A robot vacuum cleaner drives onto this floor part of its charging dock, up to 15 mm off line; the datum is the robot's caster axis on the floor when docked, with "back" toward the wall. The base must guide the caster's roller, which stays on the floor and sweeps a 15 mm radius, and pass under a body 7 mm up, between brush arms that sweep 27 mm round points 97 to each side and 38.5 in front. It carries two sprung strips, 7 wide, screwed down 8.2 up at 37.5 to each side and 57.5 back, which push up with 1.6 N each just behind the datum, and a tower whose foot is 177 wide and reaches from 39 to 99 back, with screw bosses 46 to each side, 80.5 back and 42 up, and an upright 1.6 mm board whose lower edge is 46 up and 66.5 back. The tower's right cheek, seen from the robot, holds the 8 mm barrel of the power jack, 78.5 to the side, 62.7 back and 12.5 up, in a notch that is open below and that the base must close. It stands loose against a wall on rubber feet; 30,000 a year.

One ABS moulding carries tower and tongue. Its top is only 5 mm above the floor, which leaves 2 mm under the robot. It is a 2 mm plate with a skirt down to 0.8 mm, and the feet sit in the hollow below.

The tongue reaches 62 mm to each side, since the brush arms come in to 70. A funnel, 64 mm wide at its mouth, catches a roller that is 15 mm off. It narrows to a slot of 34 mm, in which the roller can still swivel.

Each contact strip lies in a trough 8.2 mm wide with a closed floor, so that carpet can't lift it and nothing conductive reaches it from below. Its rear end is screwed to a post 8.2 mm high.

Two towers bring the tower's screws up to 42 mm from below. Two tall slotted ribs hold the board's lower edge. A short rib, 8.4 mm wide, stands in the notch under the jack and closes it up to 8.3 mm, just below the barrel. At the back, a straight heel reaches beyond the bowed tower and rests against the wall.

The part in build123d (millimetres):

```python
"""Dock base. A flat tongue under the robot, with a funnel for its caster and a closed trough under each contact, and a straight heel for the wall.

The origin lies on the floor, 128.5 in front of the docked robot's caster axis; x points right, seen from the robot, y back to the wall, z up.
"""

import math
from build123d import *

DRAFT = 0.6
WALL = 3
THIN = 2
COVE, COVE_S = THIN / 2, 0.6  # radii of inside corners; the small one where room is short or a show face would sink
CLEAR = 3.3
PILOT_S = 1.75
BOSS_S = 5.2
CHARGE_X = 37.5
BOARD_T = 1.6
DOCK_BOARD = (-60, 60, 46, 84)
DOCK_BOARD_Y = 195
DOCK_DRAFT = 1.5
Z_DOCK_BASE = 5
Z_DOCK_CAP = 90.5
DOCK_FRONT, DOCK_NOSE, DOCK_WING, DOCK_BACK = 176.5, (59, 168.5), (91.5, 212), 225.5
DOCK_TONGUE, DOCK_FUNNEL, DOCK_WELL, DOCK_RIB_X, Z_JACK = (62, 98), (32, 17, 122), (46, 209, 9, 42), 28, 12.5  # funnel: mouth, slot, where they meet
DOCK_CONTACT_Y, Z_DOCK_CONTACT = 186, 8.2
CUT = Mode.SUBTRACT


def flat(points):
    """A polygon; a third number rounds that corner."""
    clockwise = sum(a[0] * b[1] - a[1] * b[0] for a, b in zip(points, points[1:] + points[:1])) < 0
    face = Face(Wire.make_polygon([p[:2] for p in (points[::-1] if clockwise else points)]))
    for x, y, r in (p for p in points if len(p) > 2 and p[2]):
        face = face.fillet_2d(r, [face.vertices().sort_by_distance((x, y, 0))[0]])
    return face


def rect(x0, x1, y0, y1, r=0):
    return flat([(x0, y0, r), (x1, y0, r), (x1, y1, r), (x0, y1, r)])


def disc(d, at=(0, 0)):
    return Face(Wire.make_circle(d / 2, Plane((*at, 0))))


def grown(face, by):
    return Face(face.outer_wire().offset_2d(by, kind=Kind.INTERSECTION))


def prism(face, z0, z1, draft=DRAFT):
    """The sketch extruded from z0 to z1; it narrows on the way, or widens with a negative draft."""
    solid = Solid.extrude(Pos(0, 0, z0) * face, (0, 0, z1 - z0))
    if not draft:
        return solid
    walls = [f for f in solid.faces() if abs(f.normal_at().Z) < 0.5]
    return solid.draft(walls, Plane((0, 0, z0), z_dir=(0, 0, z1 - z0)), draft)


def post(at, d, z0, z1, draft=DRAFT):
    return prism(disc(d, at[:2]), z0, z1, draft)


def bore(at, d, z0, z1):
    return post(at, d, z0, z1, 0)


def pilot(at, d, mouth, end):
    """The cored hole of a thread-forming screw."""
    return post(at, d + 0.1, mouth, end)


def rib(a, b, t, z0, z1):
    """A straight wall from a to b, t thick at its root z0."""
    turn = math.degrees(math.atan2(b[1] - a[1], b[0] - a[0]))
    return Pos(*a) * Rot(0, 0, turn) * prism(rect(0, math.dist(a, b), -t / 2, t / 2), z0, z1)


def level_edges(solid, at, axis=Axis.Z):
    """Its edges that lie square to the axis, at that place."""
    return solid.edges().filter_by(lambda edge: all(abs((edge @ t).dot(axis.direction) - at) < 1e-3 for t in (0, 0.3, 1)))


def coved(room, at, r=COVE, axis=Axis.Z):
    """A pocket that meets its floor, at that place on the axis, in a radius."""
    return room.fillet(r, level_edges(room, at, axis))


def both(*shapes):
    return [s for shape in shapes for s in (shape, shape.mirror(Plane.YZ))]


def pair(points):
    return [(s * p[0], *p[1:]) for p in points for s in (1, -1)]


def symmetric(half):
    return half + [(-p[0], *p[1:]) for p in reversed(half)]


def well_towers(wells, z0):
    return [post(w, w[2] + 2 * THIN, z0, w[3]) for w in wells]


def well_hollows(wells, z0):
    seats = [w[3] + math.copysign(WALL, z0 - w[3]) for w in wells]
    return [s for w, seat in zip(wells, seats) for s in (coved(post(w, w[2], z0, seat), seat), bore(w, CLEAR, seat, w[3]))]


def dock_outline():
    """The tower's outline at the top of its leaning walls, 90.5 up: hollow toward the robot, with slanted cheeks and a bowed back."""
    (nx, ny), (wx, wy) = DOCK_NOSE, DOCK_WING
    face = Face(Wire([Edge.make_three_point_arc((-nx, ny), (0, DOCK_FRONT), (nx, ny)), Edge.make_line((nx, ny), (wx, wy)),
                      Edge.make_three_point_arc((wx, wy), (0, DOCK_BACK), (-wx, wy)), Edge.make_line((-wx, wy), (-nx, ny))]))
    face = face.fillet_2d(12, [v for v in face.vertices() if v.Y < DOCK_FRONT])
    return face.fillet_2d(8, [v for v in face.vertices() if v.Y > wy - 1])


def dock_face(point, normal, z):
    """A plane on the dock's leaning wall at height z, its normal outward; point lies on the outline at the top."""
    out = Vector(*normal).normalized()
    lean = math.tan(math.radians(DOCK_DRAFT))
    return Plane(Vector(*point, z) + out * (Z_DOCK_CAP - z) * lean, x_dir=Vector(0, 0, 1).cross(out), z_dir=out + Vector(0, 0, lean))


CHEEK = Vector(*DOCK_WING) - Vector(*DOCK_NOSE)


def on_cheek(side, along, z):
    """A plane on one of the dock's cheeks, with x toward its wing."""
    face = dock_face((side * (DOCK_NOSE[0] + CHEEK.X * along), DOCK_NOSE[1] + CHEEK.Y * along), (side * CHEEK.Y, -CHEEK.X), z)
    return Plane(face.origin, x_dir=face.x_dir * side, z_dir=face.z_dir)


JACK_FACE = on_cheek(1, 0.55, Z_JACK)  # at the side, so that the back stands against the wall


def board_slots(z0, z1):
    return both(prism(rect(DOCK_RIB_X - 2, DOCK_RIB_X + 2, DOCK_BOARD_Y - BOARD_T - 0.1, DOCK_BOARD_Y + 0.1), z0, z1, -DRAFT))


(w, y), (mouth, slot, throat), under = DOCK_TONGUE, DOCK_FUNNEL, Z_DOCK_BASE - THIN
tongue = flat(symmetric([(slot, 147, 14), (slot, throat, 20), (mouth, y, 4), (w, y, 10), (w, 190)]))
plates = [grown(dock_outline(), 2.3), tongue, rect(-w, w, DOCK_WING[1] - 6, DOCK_BACK + 3.5, 5)]
wells, trough = pair([DOCK_WELL]), rect(CHARGE_X - 4.1, CHARGE_X + 4.1, 117.5, DOCK_CONTACT_Y - 3.5, 1)
with BuildPart() as base:
    add([prism(plate, 0.8, Z_DOCK_BASE) for plate in plates])
    add([prism(grown(plate, -THIN), 0.8, under, 0) for plate in plates], mode=CUT)
    add(both(prism(rect(CHARGE_X - 6, CHARGE_X + 6, 115.5, DOCK_CONTACT_Y - 1.7, 2), 0.8, under, 0), bore((CHARGE_X, DOCK_CONTACT_Y), BOSS_S + 0.3, 0.8, under)))
    fillet(level_edges(base.part, under).filter_by(lambda edge: edge.is_interior), COVE_S)
    add(well_towers(wells, under))
    fillet(level_edges(base.part, Z_DOCK_BASE).filter_by(lambda edge: edge.is_closed), COVE)
    add(both(post((CHARGE_X, DOCK_CONTACT_Y), BOSS_S + 0.3, under, Z_DOCK_CONTACT),
             rib((DOCK_RIB_X, DOCK_BOARD_Y - 7), (DOCK_RIB_X, DOCK_BOARD_Y + 5.4), 2.4, under, DOCK_BOARD[2] + 4)))
    add(rib(*[tuple(JACK_FACE.from_local_coords((u, Z_DOCK_BASE - Z_JACK, -WALL / 2)))[:2] for u in (-4.2, 4.2)], 2.2, under, Z_JACK - 4.2))
    add(well_hollows(wells, under) + board_slots(DOCK_BOARD[2], DOCK_BOARD[2] + 5), mode=CUT)
    add(both(pilot((CHARGE_X, DOCK_CONTACT_Y), PILOT_S, Z_DOCK_CONTACT, 1.95), prism(trough, 2.2, Z_DOCK_BASE, 0)), mode=CUT)

result = base.part
```
